Front half of a wall motion sensor. Datum: sensor centre; z from the wall.

- Shows through an opening of 29.2 x 47, panel face z = 9; may stand out to z = 20.
- Snaps to a box of 39.4 x 44.4, rim z = -3.5, with wedges at x = ±16.7 on its faces at y = ±22.2, ledges at z = -9.
- Snaps into a frame: underside z = 0, side faces x = ±22, slots 9 long at y = ±11.8, z = -8.2 to -6.
- Board 25.4 x 43, front at z = 1.2, pressed forward.
- Lens at y = -4.7: 14 high, 11 radius about z = 5.5, flange front at z = 7.3. It looks 60° sideways and must be shielded from knocks.
- Slider 20.2 x 6.6 at y = -18.2, rim z = 9, moving 2.5 either way. A socket 4.2 square at its middle reaches back to the switch; two barbs 1.6 wide, at x = ±3.7 on its upper edge, hook behind the front wall at z = 7.15.
- Two 4.6 mm dials at x = ±5.5, y = 12.6, under a hinged cover from y = 5.5 to 22.8 with 1.4 mm pins at x = -12, z = 10.5: one stands 1 mm out of its lower end, the other crosses a slit 1.4 wide at y = 20.1. Its catch, a ridge 2.6 wide at x = 3.5, z = 9.4, stands 0.8 out of the lower end.
- Mains-live inside. 200,000 a year.

Live electronics sit behind a face that people touch, and the part has to snap to two neighbours. It is moulded in PC V0, with walls of about 1.2 mm.

A nose of 28.2 x 45.8 mm fills the opening with about half a millimetre around it. Behind it, a deck carries four holed tabs for the box and four claws for the frame.

Two ribs, 3 mm thick, guard the lens above and below. They arch up to z = 17.7, 1.2 mm beyond the lens. Nothing as high stands at the lens's ends, so the sideways view stays open.

The settings panel lies lower, at z = 8.5, with round holes for the dials and ticks around them. An ear with a slit forms two jaws: the cover's 1.4 mm pin snaps through a 1.1 mm throat into a 1.6 mm bore. A slide in the mould pierces it.

Inside, four ledges set the board's height, and the walls locate its edges.

CAD program (FreeCAD, mm):

```python
"""Sensor housing."""

import math

import FreeCAD as App
import Part
from FreeCAD import Vector

DRAFT, PLAY = 0.6, 0.2  # degrees on moulded walls; running play a side
WALL = 1.2
POSITION = 23.6
FLANGE_X = 22
SLOT_L, SLOT_Z = 9, (-8.2, -6)  # for the claws
DEVICE_W = 39.4
SENSOR_H = 44.4
DECK = -2
SEAM = -3.5
LATCH_X, LATCH_Z, LATCH_T = 16.7, -9, 1.3
NOSE_W, NOSE_H = 28.2, 45.8
LENS_Y, LENS_H, LENS_R, BAY_W, GUARD_T = -4.7, 14, 11, 24.4, 3
SLIDER_W, SLIDER_H, SLIDER_Y, SLIDER_STEP = 20.2, 6.6, -18.2, 2.5
DOOR_W = 27.8
SLIT_Y = 20.1
SLIT_W = 1.4  # of the slit in the cover, in which the housing's ear stands
NOSE_Z = 10.6
GUARD_Z = 17.7
DOOR_Z = 16.5
LENS_Z = 5.5
PANEL_Z, PIN_X, PIN_Z, PIN_D, THROAT = 8.5, -12, 10.5, 1.4, 1.1  # panel under the cover, and its hinge
CATCH_X = 3.5
CATCH_W = 3
CATCH_Z = 9.4
SLIDER_RIM = 9
BARB_X = 3.7
BARB_W = 1.6
DIAL_X = 5.5
DIAL_Y = 12.6
DIAL_D = 4.6
DIAL_SWING = 120
SENSOR_BOARD, SENSOR_BOARD_Z, LEDGE_PITCH = (25.4, 43, 1.2), 0, 33  # the housing's walls locate it
BOARD_TOP = SENSOR_BOARD_Z + SENSOR_BOARD[2]


def block(w, h, z0, z1, at=((0, 0),), r=0, draft=DRAFT):
    """Drafted walls, posts or pockets: rectangles at z0, with corners r, that narrow on their way up or down to z1."""
    height = abs(z1 - z0)
    inset = height * math.tan(math.radians(draft))
    if r:
        core = Part.makePlane(w - 2 * r, h - 2 * r, Vector(r - w / 2, r - h / 2, 0)).OuterWire
        outline = core.makeOffset2D(r)
        if draft:
            end = core.makeOffset2D(r - inset).translated(Vector(0, 0, z1 - z0))
            solid = Part.makeLoft([outline, end], True, True)
        else:
            solid = Part.Face(outline).extrude(Vector(0, 0, z1 - z0))
    else:
        # a wedge narrows along y, so it is stood up or hung down
        solid = Part.makeWedge(-w / 2, 0, -h / 2, inset - h / 2, inset - w / 2,
                               w / 2, height, h / 2, h / 2 - inset, w / 2 - inset)
        solid.rotate(Vector(0, 0, 0), Vector(1, 0, 0), 90 if z1 > z0 else -90)
    return Part.makeCompound([solid.translated(Vector(x, y, z0)) for x, y in at])


def prism(points, width, widest):
    """A profile in x and z, width wide about y = 0; its ends draft away from the height widest."""
    envelope = block(200, width, widest, widest + 20).fuse(block(200, width, widest, widest - 20))
    outline = Part.makePolygon([Vector(x, -width, z) for x, z in points + points[:1]])
    return Part.Face(outline).extrude(Vector(0, 2 * width, 0)).common(envelope)


def rod(d, y0, y1, x, z):
    """A pin along y, or its hole."""
    start, along = Vector(x, y0, z), Vector(0, 1, 0)
    return Part.makeCylinder(d / 2, y1 - y0, start, along).rotated(start, along, 90)  # seam underneath


def device_lid(h, claws):
    """The deck, its claws for the frame and its four holed tabs."""
    lid = block(DEVICE_W, h, DECK, SEAM, r=1, draft=0)
    low, high = SLOT_Z
    claw = prism([(-3.6, SEAM), (-3.6, -PLAY), (-1, -PLAY), (-0.2, -1), (-0.1, high - 0.2), (0.7, low + 0.4), (0.7, low),
                  (-1.3, low), (-1.4, -1.5), (-2.3, -1.5), (-2.3, SEAM)], SLOT_L - 0.6, DECK)
    mirrored = claw.mirror(Vector(0, 0, 0), Vector(1, 0, 0))
    for y in claws:
        lid = lid.fuse(claw.translated(Vector(FLANGE_X, y, 0))).fuse(mirrored.translated(Vector(-FLANGE_X, y, 0)))

    def tabs(dy):
        return [(x, y) for x in (-LATCH_X, LATCH_X) for y in (-h / 2 - dy, h / 2 + dy)]

    return (
        lid.fuse(block(5.8, 2, DECK, SEAM, tabs(-0.5), draft=0))
        .fuse(block(5.8, LATCH_T, DECK, LATCH_Z - 1.8, tabs(LATCH_T / 2 + 0.05)))
        .cut(block(3.2, 3, DECK, LATCH_Z - 0.15, tabs(1.3)))
    )


under, rib_y = PANEL_Z - WALL, LENS_Y + LENS_H / 2 + GUARD_T
rise = GUARD_Z - NOSE_Z
radius = rise / 2 + DOOR_W**2 / (8 * rise)
guard_h = rise + 0.5
guard_r = 0.5
# from the middle of a guard to the centres of its rounded corners; its sides lean in by 1 degree
corner_y = GUARD_T / 2 - guard_h / math.tan(math.radians(89)) - guard_r / math.tan(math.radians(45.5))
corner = [
    (corner_y + guard_r * math.cos(math.radians(a)), GUARD_Z - guard_r + guard_r * math.sin(math.radians(a)))
    for a in (1, 45.5, 90)
]
centre, axis = Vector(0, 0, GUARD_Z - radius), Vector(0, 1, 0)
rings = []
for side in (-1, 1):
    y = LENS_Y + side * (LENS_H + GUARD_T) / 2
    right = [Vector(0, y + dy, z) for dy, z in corner]
    left = [Vector(0, y - dy, z) for dy, z in reversed(corner)]
    foot = [Vector(0, y + dy, GUARD_Z - guard_h) for dy in (-GUARD_T / 2, GUARD_T / 2)]
    guard_profile = Part.Wire([
        Part.makePolygon([left[-1]] + foot + [right[0]]),
        Part.Arc(*right).toShape(),
        Part.LineSegment(right[-1], left[0]).toShape(),
        Part.Arc(*left).toShape(),
    ])
    ring = Part.Face(guard_profile).revolve(centre, axis, 360)
    rings.append(ring.rotated(centre, axis, 180))  # seam underneath
guards = Part.makeCompound(rings).common(block(2 * NOSE_W, NOSE_H, NOSE_Z, GUARD_Z + 1, draft=0))

# of the lens, under both guards
seat = block(NOSE_W, LENS_H + 2.1, under, GUARD_Z, [(0, LENS_Y)]).common(
    rod(2 * LENS_R - 1, -NOSE_H, NOSE_H, 0, LENS_Z)
)

housing = (
    device_lid(SENSOR_H, [-POSITION / 2, POSITION / 2])
    .fuse(block(NOSE_W, NOSE_H, DECK, SEAM, r=0.6, draft=0))
    .fuse(block(NOSE_W, NOSE_H, DECK, NOSE_Z, r=0.6))
    .cut(block(2 * NOSE_W, 20, PANEL_Z, NOSE_Z, [(0, rib_y + 10)], draft=0))  # settings panel
    .cut(block(SLIDER_W + 2 * SLIDER_STEP + 0.3, SLIDER_H + 2 * PLAY, SLIDER_RIM - PLAY, NOSE_Z, [(0, SLIDER_Y)], draft=0))
    .fuse(guards)
    .cut(block(NOSE_W - 2 * WALL, NOSE_H - 2 * WALL, SEAM, under, r=0.5))
    .cut(block(BAY_W, LENS_H, under, NOSE_Z, [(0, LENS_Y)], draft=0))
    .cut(seat)
)

# nubs beside the lens
nubs = [(side * (BAY_W - 0.4) / 2, LENS_Y) for side in (-1, 1)]
housing = housing.fuse(block(1.4, 1.1, under, NOSE_Z - 0.4, nubs, draft=0))

# ledges of the board
ledges = [(i * (SENSOR_BOARD[0] - 0.6) / 2, j * LEDGE_PITCH / 2) for i in (-1, 1) for j in (-1, 1)]
housing = housing.fuse(block(2.2, 2.2, under, BOARD_TOP, ledges))

housing = housing.cut(
    block(4.6 + 2 * SLIDER_STEP, 4.6, under, NOSE_Z, [(0, SLIDER_Y)], r=0.5, draft=0)
).cut(
    block(2 * (BARB_X + SLIDER_STEP + PLAY) + BARB_W, 1.8, under, SLIDER_RIM,
          [(0, SLIDER_Y + SLIDER_H / 2 - 0.7)], draft=0)  # for the slider's barbs
)

for y, z, depth in ((LENS_Y - LENS_H / 2 - GUARD_T, GUARD_Z, 3), (-NOSE_H / 2, NOSE_Z, 1)):  # index notches
    housing = housing.cut(block(1.2, 1.6, z, z - depth, [(0, y)], r=0.5, draft=0))

for x in (-DIAL_X, DIAL_X):  # dials and their ticks
    dial = Part.makeCylinder((DIAL_D + 0.4) / 2, PANEL_Z - under, Vector(x, DIAL_Y, under))
    ticks = []
    for i in range(5):
        tick = Part.makeBox(1.2, 0.4, 0.2, Vector(DIAL_D / 2 + 1.5 - 0.6, -0.2, PANEL_Z - 0.2))
        tick.rotate(Vector(0, 0, 0), Vector(0, 0, 1), 90 - DIAL_SWING + i * 2 * DIAL_SWING / 4)
        ticks.append(tick.translated(Vector(x, DIAL_Y, 0)))
    housing = housing.cut(dial).cut(Part.makeCompound(ticks))

# ear of the hinge
ear_top = PIN_Z + 1.85
ear = block(3.7, SLIT_W - PLAY, PANEL_Z, ear_top, [(PIN_X, SLIT_Y - 0.07)])
ear = ear.makeFillet(
    1.7, [e for e in ear.Edges if e.BoundBox.ZMin > ear_top - 0.01 and e.BoundBox.XLength < 0.01]
)
housing = (
    housing.fuse(ear)
    .cut(rod(PIN_D + 0.2, SLIT_Y - SLIT_W, SLIT_Y + SLIT_W, PIN_X, PIN_Z))
    .cut(block(THROAT, SLIT_W, under, DOOR_Z, [(PIN_X, SLIT_Y)], draft=0))  # parts it into jaws that the pin snaps between
    .cut(block(PIN_D + 0.15, 1.4, under, PIN_Z + PIN_D / 2 + 0.1, [(PIN_X, rib_y - 0.6)]))  # socket of the lower pin
    .cut(block(CATCH_W + 1, 1.4, under, CATCH_Z + 0.65, [(CATCH_X, rib_y - 0.1)], draft=0))  # pocket of the catch
)

result = housing.removeSplitter()
Part.show(result)
```
